Needed: 400 posts a year, two for each delivery robot, to carry the rear edge of a plate with electronics above the bottom plate.

- The bottom plate is steel, 4 mm thick, with a hole of 9.2 mm at the post's place. An M6 x 20 flanged screw comes up through it.
- The upper plate is aluminium, 3 mm thick, with a hole of 6.6 mm for an M6 x 20 screw from above. Its underside lies 95 mm above the bottom plate's top.
- Plate and electronics weigh about 3.5 kg; the two posts carry half, so about 9 N each, and three times that over door sills.
- The post must find its own place before the upper plate is laid on.
- Both screws are tightened one after the other, so the post must not turn with them.
- A bracket stands 15 mm from the post's axis.
- Dry, indoors.

The load is tiny, so assembly decides the shape. I take hexagon bar of 6061, 17 mm across flats: a spanner holds it while either screw is tightened, and the flats cost no milling. Over its corners it measures 19.6, so it clears the bracket by 5 mm.

The body is 95 mm long, exactly the distance between the plates. A spigot of 9 mm at the lower end drops into the 9.2 mm hole and centres the post. It is 2.5 long in a 4 mm plate, so the screw's head never touches it and the shoulder takes the clamping force. A chamfer of 0.5 leads it in.

Each end has an M6 thread 20 mm deep. The upper screw reaches 17 mm into it and the lower one 18.5, so neither bottoms. Turning from bar makes the faces square to the axis. The aluminium stays bare in dry rooms.

CAD program (build123d, mm):

```python
"""Short post."""

from build123d import *

LEAD_IN, END_THREAD = 0.5, 20  # chamfer on the spigot's end; depth of the M6 threads
PLATE_Z = 112
PLATE_T = 4
PILLAR_FLATS = 17
PILLAR_SPIGOT = (9, 2.5)
MIDDLE_Z = 211
PITCH = {3: 0.5, 4: 0.7, 5: 0.8, 6: 1, 10: 1.5, 12: 1.75}
PLATE_TOP = PLATE_Z + PLATE_T
SHORT_PILLAR_LENGTH = MIDDLE_Z - PLATE_TOP
BELOW = (Align.CENTER, Align.CENTER, Align.MAX)
length = SHORT_PILLAR_LENGTH

with BuildPart() as bar:
    with BuildSketch():
        RegularPolygon(PILLAR_FLATS / 2, 6, major_radius=False)
    extrude(amount=length)
    Cylinder(PILLAR_SPIGOT[0] / 2, PILLAR_SPIGOT[1], align=BELOW)
    chamfer(bar.edges().group_by(Axis.Z)[0], LEAD_IN)
    with Locations(Plane.XY.offset(length), Plane.YX.offset(PILLAR_SPIGOT[1])):
        Hole(6 / 2, END_THREAD)
        Hole((6 - PITCH[6]) / 2, END_THREAD + 3 * PITCH[6])

result = bar.part
```
